The hollow foot of a robot arm is open below for wiring, and this part closes it, so that leads stay in and dust stays out while the arm is carried and used. Measured from the base axis, with x forward, the foot has a recess 4.5 mm deep that runs from x = −122.5 to 79.5; it is 159 mm wide in front, with 34 mm bevels at the two front corners, and tapers between x = −30 and −62 to 119 mm behind. Its floor has M4 threads at (57, ±57) and (−40, ±66), nothing may stand below the foot's face, which rests on a flat plate, and 200 arms are built a year.

This is a lid that carries only loose leads, so a flat sheet will do. I cut it by laser from 2 mm DC01 and zinc plate it; there are no bends and no tool to pay for.

The depth of the recess settles the thickness. A button-head M4 is 2.2 mm high, and 4.5 − 2 − 2.2 leaves 0.3 mm between the head and the face of the foot. A 3 mm sheet would push the heads 0.7 mm out, and the foot would no longer sit flat.

The outline follows the recess with 0.5 mm of play all round, so a cast and milled edge never pinches it. Four plain holes of 4.5 mm match the threads. They also locate the plate, which needs no better.

The part in CadQuery (millimetres):

```python
"""Floor plate."""

import cadquery as cq

CLEAR = {2.5: 2.9, 3: 3.4, 4: 4.5, 5: 5.5, 6: 6.6, 8: 9}


def pairs(*points):
    """Each point, and its mirror image across u."""
    return [(u, way * v) for u, v in points for way in (1, -1)]


def mirrored(*points):
    """A polygon that is symmetric about u, from its upper half."""
    return [*points, *((u, -v) for u, v in points[::-1])]


FLOOR_PLATE = mirrored((79, 45), (45, 79), (-30, 79), (-62, 59), (-122, 59))
FLOOR_T = 2
FLOOR_SCREWS = pairs((57, 57), (-40, 66))

plate = (
    cq.Workplane("XY")
    .polyline(FLOOR_PLATE)
    .close()
    .extrude(FLOOR_T)
    .edges("|Z")
    .filter(lambda e: e.Center().x > -50)
    .fillet(8)
    .edges("|Z")
    .filter(lambda e: e.Center().x < -50)
    .fillet(6)
    .faces(">Z")
    .workplane(origin=(0, 0, FLOOR_T))
    .pushPoints(FLOOR_SCREWS)
    .hole(CLEAR[4])
)

result = plate
```
